Design the lower half of the motor housing at the end of each arm of a four-rotor drone; 20 a year. Datum: where the motor's axis crosses the arm's axis, x outward, z up.

- The arm is a 25 mm tube with a 1.5 mm wall. It ends at x = -18 and has an 8 mm hole in its underside at x = -48.5.
- The upper half carries the motor. It is a round cup, 77 mm outside and 72 inside, meeting yours at z = 0; around the tube its face stops at z = 0.4. Its M3 holes are at (-54, ±19.5), (-43, ±19.5) and (42.5, 0).
- A speed controller, 42 x 24 mm, sits at x = 10. Its ears take M3 screws at y = ±16.5, and its fins reach 6.5 mm below the ears. Air blown in from above must leave past the fins.

The motor pulls up with 45 N and twists with 1.1 N m. Expect spray.

The part must grip the tube, hold the controller and let air out. At 20 a year, with a saddle, cup and bosses in one piece, I print it in PA12.

The saddle has a 2.5 mm wall. Its face stops 0.4 mm short of the centre plane, so the four neck bolts squeeze the tube before the halves meet. Thrust pries the housing about the saddle's inner end, x = -59, so this half presses up on the tube's end with up to 45 x 59/41 = 65 N. A 7.7 mm peg enters the tube's hole and stops the pod from turning or sliding if the grip slackens.

The cup is 16 mm deep with 2.5 mm walls. Two 4 mm high bosses with heat-set inserts put the fins' tips level with the outside of the floor, in a 42 x 24 mm window where the air leaves. A lip stands 2 mm into the upper cup, with 0.2 mm clearance, and centres it.

The part in CadQuery (millimetres):

```python
"""Pod bottom."""

import cadquery as cq

CLEAR_M3 = 3.4
INSERT_M3 = 4
INSERT_L = 4
LEAD_IN, EDGE = 0.5, 0.3
CLAMP_GAP = 0.8
SLIP = 0.3  # play in a printed socket, on the diameter
PEG_HOLE = 8
PEG_PAST = 1
MOTOR_R = 584
ARM_D, ARM_WALL, ARM_START, ARM_L = 25, 1.5, 205, 361
SOCKET_D = 30
POD_D = 77
POD_H = 32
POD_WALL = 2.5
NECK_END, POD_EAR_W, POD_EAR_T = -59, 48, 3.3
TUBE_END = ARM_START + ARM_L - MOTOR_R
POD_NOSE = 42.5
POD_BOLTS = [(x, y) for x in (-54, -43) for y in (-19.5, 19.5)] + [(POD_NOSE, 0)]
POD_PEG_X = -48.5
ESC_SIZE = (42, 24, 8.5)
ESC_X = 10
ESC_PITCH = 33
ESC_BOSS = (8, 4)
ESC_Z = POD_WALL + ESC_BOSS[1] - POD_H / 2


def turned(points):
    """The solid of a profile of (radius, z)."""
    return cq.Workplane("XZ").polyline(points).close().revolve(360, (0, 0, 0), (0, 1, 0))


def along_x(points):
    """The solid of a profile of (x, radius)."""
    return cq.Workplane("XY").polyline(points).close().revolve(360, (0, 0, 0), (1, 0, 0))


def peg():
    """It stands in a saddle, on the -z side of the arm's axis, and reaches through the tube's wall."""
    r, tip = (PEG_HOLE - SLIP) / 2, ARM_WALL + PEG_PAST - ARM_D / 2
    return turned([(0, -ARM_D / 2 - 1), (r, -ARM_D / 2 - 1), (r, tip - EDGE), (r - EDGE, tip), (0, tip)])


def pod_half(floor):
    """A cup with half of the tube clamp, open toward -z."""
    cup = cq.Workplane("XY").circle(POD_D / 2).extrude(POD_H / 2).faces(">Z").edges().fillet(2)
    ears = (
        cq.Workplane("XY")
        .center(NECK_END + 34 / 2, 0)
        .rect(34, POD_EAR_W)
        .extrude(POD_EAR_T)
        .edges("|Z")
        .fillet(2)
    )
    nose = cq.Workplane("XY").center(POD_NOSE - 4, 0).slot2D(8 + 9, 9).extrude(POD_EAR_T)
    cavity = cq.Workplane("XY").circle(POD_D / 2 - POD_WALL).extrude(POD_H / 2 - floor)
    upper = cq.Workplane("XY").box(2 * POD_D, POD_D, POD_D, centered=(True, True, False))
    saddle = along_x(
        [(NECK_END, 0), (NECK_END, SOCKET_D / 2), (TUBE_END + 2, SOCKET_D / 2), (TUBE_END + 2, 0)]
    ).intersect(upper)
    way = ARM_D / 2 - ARM_WALL
    tube = along_x(
        [
            (NECK_END, 0),
            (NECK_END, ARM_D / 2 + LEAD_IN),
            (NECK_END + LEAD_IN, ARM_D / 2),
            (TUBE_END, ARM_D / 2),
            (TUBE_END, way),
            (TUBE_END + 2, way),
            (TUBE_END + 2, 0),
        ]
    )
    # the gap that lets the bolts squeeze the tube
    gap = (
        cq.Workplane("XY")
        .box(2 * (TUBE_END + 2 - NECK_END), POD_D, CLAMP_GAP)
        .translate((NECK_END, 0, 0))
    )
    bolts = cq.Workplane("XY").pushPoints(POD_BOLTS).circle(CLEAR_M3 / 2).extrude(POD_H / 2)
    return cup.union(ears).union(nose).cut(cavity).union(saddle).cut(tube).cut(gap).cut(bolts)


inside = POD_D / 2 - POD_WALL

# the lip that centres the top
lip = turned(
    [
        (inside + 0.5, -3),
        (inside + 0.5, -1),
        (inside - 0.2, -1),
        (inside - 0.2, 1.5),
        (inside - 0.7, 2),
        (inside - 1.6, 2),
        (inside - 1.6, -1.5),
        (inside, -3),
    ]
).intersect(cq.Workplane("YZ", origin=(TUBE_END + 4, 0, 0)).rect(POD_D, POD_D).extrude(POD_D))

esc_points = [(0, -ESC_PITCH / 2), (0, ESC_PITCH / 2)]
esc_top = cq.Workplane("XY", origin=(ESC_X, 0, ESC_Z))
bosses = esc_top.pushPoints(esc_points).circle(ESC_BOSS[0] / 2).extrude(-ESC_BOSS[1])
inserts = esc_top.pushPoints(esc_points).circle(INSERT_M3 / 2).extrude(-(INSERT_L + 1))

# the window for the speed controller's fins
window = (
    cq.Workplane("XY", origin=(ESC_X, 0, -POD_H / 2))
    .rect(ESC_SIZE[0], ESC_SIZE[1])
    .extrude(POD_WALL)
    .edges("|Z")
    .fillet(1)
)

result = (
    pod_half(POD_WALL)
    .mirror("XY")
    .union(lip)
    .union(peg().translate((POD_PEG_X, 0, 0)))
    .union(bosses)
    .cut(inserts)
    .cut(window)
)
```
